We need the piece that carries torque from a joint's output bearing to the next arm link. Measure z from the bearing's inner-ring face, towards the link.

The inner ring is 66 mm across, and the bearing's outer ring, which doesn't turn with it, lies flush round it. The inner ring has a 35 mm recess, 2.8 mm deep, and eight M4 threads, 7.5 mm deep, on 45 mm; a 0.1 mm friction shim lies on its face. The link's rim is at z 6, with a recess 109 mm wide and 4.5 mm deep. Ten M4 screws already stand loose in it on 98 mm, with hexagon heads 7 mm across flats and 2.8 mm high, and 8 × 0.8 mm washers. They must stay in place when the joint is changed, and are reached only from the side, through the 9 mm gap between rim and joint housing. An M2.5 radial locating screw comes in at z 8.2, 15° clockwise of one of the ten, seen from the joint.

A 15 mm cable sleeve passes through the centre. Its end flange, 32 × 2 mm, lies at z 5.5 to 7.5 and has three M2 screws on 23.5 mm. A sealing band grips a 111.8 mm seat and a sliding ring, 95.3 mm in the bore, which takes up the gap from the housing to z 0.5.

Peak moment 207 N m, in torsion or bending. 900 a year.

Standing screws that can't come out call for keyholes. Ten 8.6 mm holes pass the heads and washers, and 4.5 mm slots take the shanks after a 10° twist.

The disc is 6 mm thick. A 64 mm hub behind it clears the bearing's outer ring and leaves the screw circle open to a thin spanner, at most 2.5 mm: between washer and sliding ring there are 3.2 mm, and 2.85 mm with the screw half a turn loose. It must stand no looser, or its 2.8 mm head meets the sliding ring. Bending is worst where the disc meets the hub: 207 N m over the 98 mm circle is 27 N/mm, or 42 N/mm round the hub, and with a 17 mm lever it gives about 120 MPa. That is above the fatigue limit of 6061 aluminium, about 97 MPa, so I use C45.

All diameters are turned, then the keyholes are milled. A 34.96 mm pilot centres the disc in the bearing, and a 108.9 mm spigot centres the link. Eight counterbores, 4.5 mm deep, sink the M4 heads below the joint face. The sleeve's flange lies in a 5 mm deep recess, also clear of the link.

The part in CadQuery (millimetres):

```python
"""Large output flange. Here z points away from the link, and the bearing's inner-ring face is at z = -66."""

import math
import cadquery as cq

LEAD, BREAK = 0.5, 0.3  # lead-in chamfer, broken edge
PILOT_PLAY = 0.04
SPIGOT_PLAY = 0.1
SHIM = 0.1  # diamond-coated friction shims in the gear's torque path
PITCH = {2: 0.4, 2.5: 0.45, 3: 0.5, 4: 0.7, 5: 0.8, 6: 1, 8: 1.25}
CLEAR = {2: 2.2, 2.5: 2.7, 3: 3.4, 4: 4.5, 5: 5.5, 6: 6.6, 8: 9}
COUNTERBORE = {3: 6, 4: 7.5}

neck, nose, gap = 114, 63, 9
spigot, recess, bolt = 109, 4.5, 4
bolt_circle, keyhole, locator = 98, 8.6, 2.5
roller, roller_pitch = 35, 66
inner_circle, count = 45, 8
hub_screw, grip = 12, 6
steady, sleeve_flange = 15, 32

COUPLING_SCREWS, COUPLING_START, TWIST = 10, 15, 10
LIP = 1.5
LOCATOR_DEPTH, LOCATOR_LENGTH, LOCATOR_FLAT = 2.2, 6, 0.3
SLEEVE_RECESS = 5
SLEEVE_FLANGE = 2
PILOT = 2.5

reach = nose + gap
z_face = -reach - recess
z_heads = -reach + LIP
z_roller = -nose - 3
z_hub = z_roller - SHIM
z_hub_heads = z_roller + grip - hub_screw
band_seat = neck - 2.2
sleeve_circle = (sleeve_flange + steady) / 2
top, floor = z_roller + PILOT, z_face + SLEEVE_RECESS


def polar(circle, angle):
    return circle / 2 * math.cos(math.radians(angle)), circle / 2 * math.sin(math.radians(angle))


def pattern(circle, count, start=0):
    return [polar(circle, start + 360 * k / count) for k in range(count)]


def contour(steps, inside=False):
    """One side of a turned section as (diameter, z). A step is (diameter, from, to) and the chamfers of its free corners."""
    way, points = (2 if inside else -2), []
    for d, low, high, *edges in steps:
        first, last = (*edges, 0, 0)[:2]
        points += [(d + way * first, low), (d, low + first)] if first else [(d, low)]
        points += [(d, high - last), (d + way * last, high)] if last else [(d, high)]
    return points


def spun(points):
    """Revolves a half section of (diameter, z) about z."""
    section = cq.Workplane("XZ").polyline([(d / 2, z) for d, z in points]).close()
    return section.revolve(360, (0, 0, 0), (0, 1, 0))


def thread_depths(d, engaged):
    """How deep a blind hole is tapped and drilled for a screw that goes in so far."""
    return round(engaged + 1.6 * PITCH[d], 1), round(engaged + 3.4 * PITCH[d], 1)


def tapped(d, engaged):
    """The cutter of a blind tapped hole that goes down from the origin."""
    thread, drilled = thread_depths(d, engaged)
    core = round(d - PITCH[d], 2)
    tip = -drilled - core / 2 * math.tan(math.radians(20))
    return spun([(0, 0.5), (d, 0.5), (d, -thread), (core, -thread), (core, -drilled), (0, tip)])


outside = contour([
    (spigot - SPIGOT_PLAY, z_face, 0.2 - reach, LEAD),
    (band_seat, 0.2 - reach, z_heads),
    (roller_pitch - 2, z_heads, z_hub, 0, BREAK),
    (roller - PILOT_PLAY, z_hub, top, 0, LEAD),
])
inside = contour([
    (sleeve_flange + 0.4, z_face, floor, BREAK),
    (steady + PILOT_PLAY, floor, top, LEAD),
], inside=True)
flange = spun(outside + inside[::-1])

# The turning half of a coupling: ten keyholes and the locating screw's thread.
outer, inner = bolt_circle + CLEAR[bolt], bolt_circle - CLEAR[bolt]
start, middle, end = COUPLING_START, COUPLING_START + TWIST / 2, COUPLING_START + TWIST
slot = (
    cq.Workplane("XY", origin=(0, 0, z_face))
    .moveTo(*polar(outer, start))
    .threePointArc(polar(outer, middle), polar(outer, end))
    .lineTo(*polar(inner, end))
    .threePointArc(polar(inner, middle), polar(inner, start))
    .tangentArcPoint(polar(outer, start), relative=False)
    .close()
    .extrude(recess + LIP)
)
entry = (
    cq.Workplane("XY", origin=(0, 0, z_face))
    .pushPoints([polar(bolt_circle, end)])
    .circle(keyhole / 2)
    .extrude(recess + LIP)
)
key = slot.union(entry)
for k in range(COUPLING_SCREWS):
    flange = flange.cut(key.rotate((0, 0, 0), (0, 0, 1), 360 * k / COUPLING_SCREWS))

locator_engaged = LOCATOR_LENGTH + LOCATOR_FLAT - (neck - spigot) / 2
flange = flange.cut(
    tapped(locator, locator_engaged)
    .rotate((0, 0, 0), (0, 1, 0), 90)
    .translate((spigot / 2, 0, -reach - LOCATOR_DEPTH))
)

underside = cq.Workplane(cq.Plane((0, 0, z_face), (1, 0, 0), (0, 0, -1)))
flange = (
    flange.copyWorkplane(underside)
    .polarArray(inner_circle / 2, 0, 360, count)
    .cboreHole(CLEAR[bolt], COUNTERBORE[bolt], z_hub_heads - z_face)
)

sleeve_thread = tapped(2, 6 - SLEEVE_FLANGE).rotate((0, 0, 0), (1, 0, 0), 180)
for x, y in pattern(sleeve_circle, 3, 30):
    flange = flange.cut(sleeve_thread.translate((x, y, floor)))

result = flange
```
